A rubber seal closes the mouth of each needle-bearing cup in a propeller shaft's joints, and it needs a stiff carrier.

Depths are measured into the cup from its mouth. The cup has a recess 23.8 mm in diameter, ending at 3 mm in a step down to a 21 mm race. A 15.95 mm trunnion passes through the middle. Around it stand 2.5 mm needles, which may drift toward the mouth; the carrier has to stop them at 3 mm and keep them off the rubber. The rubber is bonded inside the carrier, on the mouth side.

Nothing may stand out of the mouth. The seal's drag, under 0.1 N m, must not turn the carrier, and no separate fastener fits. Grease is on one side, with splashed salt water on the other, from -30 to 90 °C. Allow for 160,000 a year.

A thin drawn cup with a hole in its floor does all of this in one piece, and 160,000 a year pays for the press tool. DC01 sheet, 0.4 mm thick, draws easily.

The outside is 23.9 mm, held to 0.03 either way, so it presses into the recess 0.1 mm tight and grips without a fastener. At 2.8 mm high, with its floor against the step at 3 mm, its rim lies 0.2 mm inside the mouth.

The floor faces the needles and stops them. Its 17 mm hole clears the trunnion by about 0.5 mm all round, yet still covers most of each needle's end. The inside corner has a radius of 0.8 mm, two thicknesses, so the sheet doesn't tear in drawing. After tumbling, the case is phosphated so that the rubber bonds to it.

The model, in FreeCAD:

```python
"""Seal case. A drawn ring that is pressed into the cup, whose mouth is at Z = 0. Its floor carries the rubber and keeps the needles off it."""

import FreeCAD as App
import Part
from FreeCAD import Vector

RECESS_D, RECESS_L = 23.8, 3  # in the cup's mouth, for the case of the seal
CASE_D, CASE_H, CASE_T, CASE_R, CASE_HOLE = RECESS_D + 0.1, 2.8, 0.4, 0.8, 17


def rounded_cylinder(radius, height, fillet):
    """Cylinder on the open end of the case, with its top edge rounded."""
    z = RECESS_L - CASE_H
    body = Part.makeCylinder(radius, height, Vector(0, 0, z))
    top = [e for e in body.Edges if e.CenterOfMass.z > z + height - 0.01]
    return body.makeFillet(fillet, top)


outside = rounded_cylinder(CASE_D / 2, CASE_H, CASE_R + CASE_T)
inside = rounded_cylinder(CASE_D / 2 - CASE_T, CASE_H - CASE_T, CASE_R)
hole = Part.makeCylinder(CASE_HOLE / 2, RECESS_L + 1)

case = outside.cut(inside).cut(hole)

result = case
Part.show(result)
```
